A basin mixer's swivel spout, a 25 mm chromed tube, needs a part that closes the top of the 40 mm column, keeps the spout from lifting out and holds its upper bearing. Taking the column's top face as zero, the column is tapped M32 x 1.5 to 11 mm deep with a 30.5 mm bore below, the spout's 30 mm thrust ring has its top at -11.9 mm, and the bearing is a split bush, 28.2 mm outside, 25.2 mm inside and 6 mm high, with its top at +10.3 mm. Expect 370 N sideways on the bush, 490 N of lift if the outlet is blocked at 10 bar, and splashes; 20,000 are made a year.

Everything here is round, so the collar is turned from CW617N brass tube, then polished and chromed to match the column. At 40 mm it sits flush, with a 0.2 mm chamfer at the seam.

Its nose ends 0.1 mm above the thrust ring: the ring stays free to settle, yet the spout cannot lift. The thinnest section, 29.6 mm over a 25.8 mm bore, has 165 mm², so 490 N gives only 3 MPa. A 2.5 mm relief under the head lets the thread run out and the face seat on the column.

The 25.8 mm bore leaves 0.4 mm round the tube, so chrome does not rub on chrome. A groove 6.2 mm high holds the bush under a 1.5 mm lip. The outside has no flats, so it is tightened with a strap wrench, to 10 N m.

The part in FreeCAD (millimetres):

```python
"""Collar. It is tightened to 10 N m with a strap wrench.

Heights are measured from the basin's top, so the column's top face, the brief's zero, is at z = 88.
"""

import FreeCAD as App
import Part
from FreeCAD import Vector

COLUMN_D, COLUMN_TOP, COLLAR_TOP = 40, 88, 100
SEAM, EDGE, THREAD_LEAD = 0.2, 0.4, 1.2
PLAY = 0.1
NUT_D = 32
NUT_Z = 79
NUT_RELIEF_D = 29.6
NUT_RELIEF_L = 2.5
COLLAR_BORE = 25.8
STEP_Z = 74.5
SPLIT_T = 1.6
NOSE_Z = STEP_Z + SPLIT_T + PLAY
GUIDE_D = 28.2
GUIDE_H = 6
GUIDE_TOP = 98.5
GUIDE_GROOVE_Z = GUIDE_TOP - GUIDE_H - 2 * PLAY


def rod(d, z0, z1):
    """A round step along z."""
    return Part.makeCylinder(d / 2, z1 - z0, Vector(0, 0, z0))


def rim(shape, d, z):
    """The round edge of diameter d at height z."""
    return [
        e for e in shape.Edges
        if isinstance(e.Curve, Part.Circle)
        and abs(e.Curve.Radius - d / 2) < 1e-5
        and abs(e.Curve.Center.z - z) < 1e-5
    ]


head = rod(COLUMN_D, COLUMN_TOP, COLLAR_TOP)
head = head.makeChamfer(SEAM, rim(head, COLUMN_D, COLUMN_TOP))
head = head.makeChamfer(EDGE, rim(head, COLUMN_D, COLLAR_TOP))

nose = [
    rod(NUT_RELIEF_D, NOSE_Z, NUT_Z),
    Part.makeCone(NUT_RELIEF_D / 2, NUT_D / 2, THREAD_LEAD, Vector(0, 0, NUT_Z)),
    rod(NUT_D, NUT_Z + THREAD_LEAD, COLUMN_TOP - NUT_RELIEF_L),
    rod(NUT_RELIEF_D, COLUMN_TOP - NUT_RELIEF_L, COLUMN_TOP),
]

collar = (
    head.multiFuse(nose)
    .cut(rod(COLLAR_BORE, NOSE_Z, COLLAR_TOP))
    .cut(rod(GUIDE_D, GUIDE_GROOVE_Z, GUIDE_TOP))
    .removeSplitter()
)
collar = collar.makeChamfer(SEAM, rim(collar, COLLAR_BORE, COLLAR_TOP))

result = collar
Part.show(result)
```
